- Carries the whole handle frame of a hand-guided arm, out in front of its post.
- Datum: the post's front face, 100 mm wide.
- At the far end is the frame's cross bar, a level 40 mm square tube.
- Two tilt rods hang either side, 120 mm from the centre. At the cross bar's height they swing out to 134 mm from the datum. Fingers need 25 mm between rod and cross bar.
- Keep within 90 mm of the centre on each side.
- An operator may push 500 N at a grip 290 mm ahead of the datum and 330 mm to one side.
- The frame is painted. 200 a year.

Length comes first. The rods reach 134 mm and fingers need 25 mm, so the cross bar must stand at least 159 mm out. At 170 mm the gap is 36 mm.

One central stem passes between the rods. A push at one grip twists it, so it is a closed tube, 60 mm wide and 40 mm high with a 4 mm wall. Bending is 500 × 0.29 = 145 N m, or 17 MPa. Twist is 165 N m, or 10 MPa. The height matches the cross bar, so the two weld together flush. The extra width spreads the weld on the post against sideways pushes.

It is sawn square from S235 box section. Both ends are closed by welding, so a 6 mm hole in the underside lets hot air out.

CAD program (build123d, mm):

```python
"""Frame stem. z = 0 is the post's front face; z runs forward to the cross bar, and +x is down."""

from build123d import *

VENT = 6
FRAME = 40
FRAME_WALL = 4
FRAME_R = 6
STEM_W, STEM_L = 60, 170  # the cross bar stands on a stem, ahead of the tilt rods
CUT = Mode.SUBTRACT


def box_section(w, h, wall, r, plane=Plane.XY):
    with BuildSketch(plane) as sketch:
        RectangleRounded(w, h, r)
        RectangleRounded(w - 2 * wall, h - 2 * wall, r - wall, mode=CUT)
    return sketch.sketch


def facing(point, normal):
    return Plane(origin=point, z_dir=normal).location


def box_tube(w, h, wall, r, length):
    with BuildPart() as tube:
        extrude(box_section(w, h, wall, r), length)
    return tube.part


with BuildPart() as stem:
    add(box_tube(FRAME, STEM_W, FRAME_WALL, FRAME_R, STEM_L))
    with Locations(facing((FRAME / 2, 0, STEM_L / 2), (1, 0, 0))):
        Hole(VENT / 2, FRAME_WALL + 2)  # vent

result = stem.part
```
